A cable to a lift truck's carriage runs over a plastic sheave at the top of the moving mast. Design the piece that carries the sheave below the mast's head plate.

Take the sheave's centre as datum. The head plate's flat underside is 70 mm above it, and reaches 91 mm to the front and 39 mm to the rear. The sheave is 134 mm in diameter and 18 mm wide. It turns on a steel sleeve, whose end face stands 9.5 mm to the right of the datum. An M10 screw comes through the sleeve from the left and must be held there; it reaches 13 mm past the sleeve's end. Further right, the next part begins 55 mm from the datum.

The cable normally pulls with less than 100 N in all. Allow 500 N downward in case it snags. One per truck, 150 a year.

The load is small, so the screw sets the size. A flat lug of 12 mm S355 gives the M10 screw 12 mm of thread. The sleeve clamps straight against the lug's face, and no nut is needed on the far side.

The lug hangs from the head plate by a weld along its top edge. It is 40 mm wide, centred on the screw, and ends 20 mm below it with 15 mm corner radii. That makes it 90 mm long. Its rear edge stays 19 mm inside the plate's edge, which leaves room for the weld. The weld is a 5 mm fillet on the right face and both ends only. On the left the sheave turns 0.5 mm from the lug and 3 mm below the plate, and would rub on a bead.

A snagged cable pulls 15.5 mm beside the lug's middle: 500 x 15.5 / 960 mm³ = 8 MPa. The two end welds alone, with a throat of 3.5 mm, would carry it at 500 x 15.5 / 168 mm³ = 46 MPa. Holding the sheave on one side is therefore enough. The lug is laser-cut, tapped, welded on and powder-coated with the mast.

The part in build123d (millimetres):

```python
"""Sheave lug. x = 0 is its face against the sleeve, and the sheave's centre is at (-9.5, 21, 2290); x points right, y to the rear and z up."""

import math
from build123d import *

HEAD_Z = 2360
PULLEY_Y = 21
PULLEY_Z = 2290
RIGHT = (1, 0, 0)
AFT = (0, 1, 0)
CUT = Mode.SUBTRACT


def outline(corners):
    """A face through corners (u, v) or (u, v, fillet radius)."""
    points = [Vector(c[0], c[1]) for c in corners]
    edges, ends = [], []
    for k, (p, corner) in enumerate(zip(points, corners)):
        r = corner[2] if len(corner) > 2 else 0
        a, b = (points[k - 1] - p).normalized(), (points[(k + 1) % len(points)] - p).normalized()
        half = math.acos(max(-1, min(1, a.dot(b)))) / 2
        ends.append((p + a * (r / math.tan(half)), p + b * (r / math.tan(half))))
        if r:
            edges.append(Edge.make_three_point_arc(ends[k][0], p + (a + b).normalized() * (r / math.sin(half) - r), ends[k][1]))
    edges += [Edge.make_line(ends[k - 1][1], ends[k][0]) for k in range(len(points)) if (ends[k - 1][1] - ends[k][0]).length > 1e-6]
    face = Face(Wire.combine(edges)[0])
    return face if face.normal_at().Z > 0 else -face


def side(x, corners):
    """A sketch in y and z; it extrudes toward +x."""
    return Plane.YZ.offset(x) * outline(corners)


def facing(at, way):
    """The place at a point whose z axis points along way."""
    return Plane(at, x_dir=AFT if abs(Vector(way).X) > 0.9 else RIGHT, z_dir=way).location


def bosses(d, spots, way, length, mode=Mode.ADD):
    with Locations(*[facing(p, way) for p in spots]):
        Cylinder(d / 2, length, align=(Align.CENTER, Align.CENTER, Align.MIN), mode=mode)


def holes(d, spots, way, depth, countersink=0):
    bosses(d, spots, way, depth, CUT)
    if countersink:
        with Locations(*[facing(p, way) for p in spots]):
            Cone(countersink / 2, d / 2, (countersink - d) / 2, align=(Align.CENTER, Align.CENTER, Align.MIN), mode=CUT)


with BuildPart() as lug:
    extrude(side(0, [(PULLEY_Y - 20, HEAD_Z), (PULLEY_Y - 20, PULLEY_Z - 20, 15), (PULLEY_Y + 20, PULLEY_Z - 20, 15), (PULLEY_Y + 20, HEAD_Z)]), 12)
    holes(10, [(0, PULLEY_Y, PULLEY_Z)], RIGHT, 12)

result = lug.part
```
